In a servo's gear train this wheel is driven at 4:1 by a 9-tooth pinion (module 0.4, 25°, shift +0.4) whose axis is 9.0 mm away, and it passes up to 2.2 N m to the shaft that carries it, at no more than 425 rpm. That shaft has ten hardened teeth of its own (module 0.5, 25°, shift +0.4), turned down to 5.63 mm over their last 2.9 mm, which enter the wheel from one side. Taking their end face as zero, a housing roof lies 0.3 mm beyond it and another gear's face 3.2 mm back along the shaft, and a fixed-axis hub of 6.7 mm diameter turns 11 mm from the wheel's axis. The train is greased, and 3,000 wheels are needed a year.

Ratio and centre distance settle the teeth: 36 of module 0.4, with a shift of −0.4 to match the pinion. Their tips reach 7.44 mm, which passes the neighbouring hub with 0.2 mm to spare. The face is 2.9 mm, as wide as the space allows with 0.3 mm free on each side.

The shaft's teeth are used as the drive. The wheel has a hole of the same toothed form, 5.6 mm across, so the shaft goes in 0.03 mm tight and centres on its tips. The tooth sides carry the 2.2 N m at about 60 MPa, and the press only has to hold the wheel in place. A countersink on the entry side leads the teeth in.

The blank is turned from 16MnCr5, broached, hobbed and case-hardened. The hole is plugged during carburising and stays tough, so the hard shaft can size it without cracking it.

CAD program (FreeCAD, mm):

```python
"""Third wheel."""

import math

import FreeCAD as App
import Part
from FreeCAD import Vector


class Teeth:
    """Involute spur teeth; shift and addendum are in modules, and the play comes off every tooth."""

    def __init__(self, module, count, shift, angle, play, addendum=1):
        self.module = module
        self.count = count
        self.shift = shift
        self.angle = angle
        self.play = play
        self.addendum = addendum

    @property
    def pitch_r(self):
        return self.module * self.count / 2

    @property
    def tip_r(self):
        return self.pitch_r + self.module * (self.addendum + self.shift)

    @property
    def root_r(self):
        return self.pitch_r + self.module * (self.shift - 1.25)


def stage(module, counts, shift, angle, play, short_tip):
    """A pinion, whose short tip keeps a land on its teeth, and its wheel."""
    return Teeth(module, counts[0], shift, angle, play, short_tip), Teeth(module, counts[1], -shift, angle, play)


_, WHEEL_3 = stage(0.4, (9, 36), 0.4, 25, 0.015, 0.9)
PINION_3, _ = stage(0.5, (10, 34), 0.4, 25, 0.015, 0.9)
WHEEL_3_T = 2.9
STUB_3_D = 5.6
SOCKET_START = 0.4  # modules above a pinion's root at which its wheel's toothed hole begins
SOCKET_LAND = 0.05  # the countersink of a toothed hole ends this far inside the stub


def polar(r, angle):
    return Vector(r * math.cos(angle), r * math.sin(angle), 0)


def flank(teeth, tip_r, start=0.35):
    """(radius, half the tooth's angle) up one flank, from start modules above the root to tip_r."""
    alpha = math.radians(teeth.angle)
    base_r, foot_r = teeth.pitch_r * math.cos(alpha), teeth.root_r + start * teeth.module
    thickness = teeth.module * (math.pi / 2 + 2 * teeth.shift * math.tan(alpha)) - teeth.play
    at_base = thickness / (2 * teeth.pitch_r) + math.tan(alpha) - alpha
    radii = [foot_r + (tip_r - foot_r) * k / 4 for k in range(5)]
    rolls = [math.acos(min(base_r / r, 1)) for r in radii]
    return [(r, at_base - math.tan(roll) + roll) for r, roll in zip(radii, rolls)]


def spline(points):
    curve = Part.BSplineCurve()
    curve.interpolate(points)
    return curve.toShape()


def arc(start, middle, end):
    return Part.Arc(start, middle, end).toShape()


def gear_outline(teeth):
    """Spur teeth with round roots; one tooth points along +x."""
    side, step = flank(teeth, teeth.tip_r), 2 * math.pi / teeth.count
    (foot_r, foot), (tip_r, tip) = side[0], side[-1]
    edges = []
    for at in (k * step for k in range(teeth.count)):
        edges += [
            spline([polar(r, at - half) for r, half in side]),
            arc(polar(tip_r, at - tip), polar(tip_r, at), polar(tip_r, at + tip)),
            spline([polar(r, at + half) for r, half in reversed(side)]),
            arc(polar(foot_r, at + foot), polar(teeth.root_r, at + step / 2), polar(foot_r, at + step - foot)),
        ]
    return Part.Face(Part.Wire(edges))


def socket_outline(pinion, stub_d):
    """The toothed hole in a wheel, which takes the turned-down teeth of its pinion and centres on their tips."""
    side, step = flank(pinion, stub_d / 2, SOCKET_START)[::2], 2 * math.pi / pinion.count
    (foot_r, foot), (tip_r, tip) = side[0], side[-1]
    edges = []
    for at in (k * step for k in range(pinion.count)):
        edges += [
            arc(*[polar(r, at - half) for r, half in side]),
            arc(polar(tip_r, at - tip), polar(tip_r, at), polar(tip_r, at + tip)),
            arc(*[polar(r, at + half) for r, half in reversed(side)]),
            Part.LineSegment(polar(foot_r, at + foot), polar(foot_r, at + step - foot)).toShape(),
        ]
    return Part.Face(Part.Wire(edges))


def socket(pinion, stub_d, depth):
    """The room of a toothed hole below z = 0, with a countersink that leads the teeth in."""
    room = socket_outline(pinion, stub_d).extrude(Vector(0, 0, -depth))
    mouth_r = stub_d / 2 - SOCKET_LAND
    sink = mouth_r - pinion.root_r
    return room.fuse(Part.makeCone(pinion.root_r, mouth_r, sink, Vector(0, 0, -sink))).removeSplitter()


teeth = WHEEL_3
thickness = WHEEL_3_T
mate = PINION_3
stub_d = STUB_3_D

part = gear_outline(teeth).extrude(Vector(0, 0, thickness))
part = part.cut(socket(mate, stub_d, thickness).translated(Vector(0, 0, thickness)))

result = part.removeSplitter()
Part.show(result)
```
